The circuit breaker of a laboratory spin coater sits behind an opening in the rear panel. The opening must be closed in use, because there is 230 V behind it.
- The opening is 470 mm wide and 96 mm high, with 8 mm corners, in a flat vertical panel.
- The panel has six M4 threads. Measured from the opening's centre, they are at x 0 and ±200 mm, y ±55 mm.
- Other screw heads begin 67 mm above the centre, and gas connections 71 mm below it.
- It must come off with a hand tool while the machine stays on its bench with hoses and cord connected.
- Only hands load it.
- Resist, acetone, isopropanol and PGMEA may be wiped or splashed on it.
- We build 60 machines a year, with one cover each.

A flat plate is enough here: the panel behind is flat, and nothing but a hand pushes on the cover. It is laser-cut from 1.5 mm 304 and brushed. Stainless stands the solvents without paint, and sixty a year would not pay for a press tool.

The plate measures 498 × 124 mm, so it laps the opening by 14 mm on every side. The threads lie 7 mm outside the opening, in the middle of that lap, which leaves the same 7 mm from hole centre to edge. The upper edge is 62 mm from the centre, 5 mm short of the nearest screw heads.

Six 4.5 mm holes give the M4 screws 0.25 mm of play all round, enough for cut and folded sheet. As every screw needs a tool, the cover can't be opened casually onto live parts. The corners are rounded to 6 mm, so they don't catch hands or hoses.

The part in build123d (millimetres):

```python
"""Service cover."""

from build123d import *

WIDTH = 620  # cabinet, across and front to back
HALF = WIDTH / 2
SHEET = 1.5
BASE_SCREW_PITCH = 200
SERVICE_X, SERVICE_Z, SERVICE_W, SERVICE_H, SERVICE_LAP = -35, 220, 470, 96, 14  # opening in the rear panel
CLEAR = {3: 3.4, 4: 4.5, 5: 5.5, 6: 6.6, 8: 9, 10: 11}
X = Vector(1, 0, 0)
Y = Vector(0, 1, 0)


def facing(point, way, x_dir=None):
    """The place at a point whose z looks along `way`."""
    return Location(Plane(point, x_dir=x_dir, z_dir=way))


SERVICE_AT = facing((SERVICE_X, HALF, SERVICE_Z), Y, -X)
BASE_ROW = (-BASE_SCREW_PITCH, 0, BASE_SCREW_PITCH)
SERVICE_SCREWS = [SERVICE_AT * Pos(x, side * (SERVICE_H + SERVICE_LAP) / 2, SHEET) for side in (-1, 1) for x in BASE_ROW]


def outline(points, plane=Plane.XY):
    """A closed outline through the points; a third number rounds that corner."""
    with BuildSketch(plane) as sketch:
        Polygon(*[point[:2] for point in points], align=None)
        for x, y, radius in [point for point in points if len(point) == 3]:
            fillet(sketch.vertices().sort_by_distance((x, y, 0))[0], radius)
    return sketch.sketch


def section(points, base=0):
    """Half the section of a round piece, as radius and height; the height `base` is the piece's origin."""
    return outline([(r, z - base, *corner) for r, z, *corner in points], Plane.XZ)


def cut_at(piece_at, places, profile, below=0):
    """Cuts a round hole of that half section under each place, out of the piece in hand, which stands at piece_at."""
    with BuildPart() as hole:
        revolve(section(profile), axis=Axis.Z)
    with Locations(*[piece_at.inverse() * place * Pos(0, 0, -below) for place in places]):
        add(hole.part, mode=Mode.SUBTRACT)


def holes(piece_at, places, d, depth, below=0):
    """Through holes and counterbores."""
    cut_at(piece_at, places, [(0, 0), (d / 2, 0), (d / 2, -depth), (0, -depth)], below)


with BuildPart() as cover:
    with BuildSketch():
        RectangleRounded(SERVICE_W + 2 * SERVICE_LAP, SERVICE_H + 2 * SERVICE_LAP, 6)
    extrude(amount=SHEET)
    holes(SERVICE_AT, SERVICE_SCREWS, CLEAR[4], SHEET)

result = cover.part
```
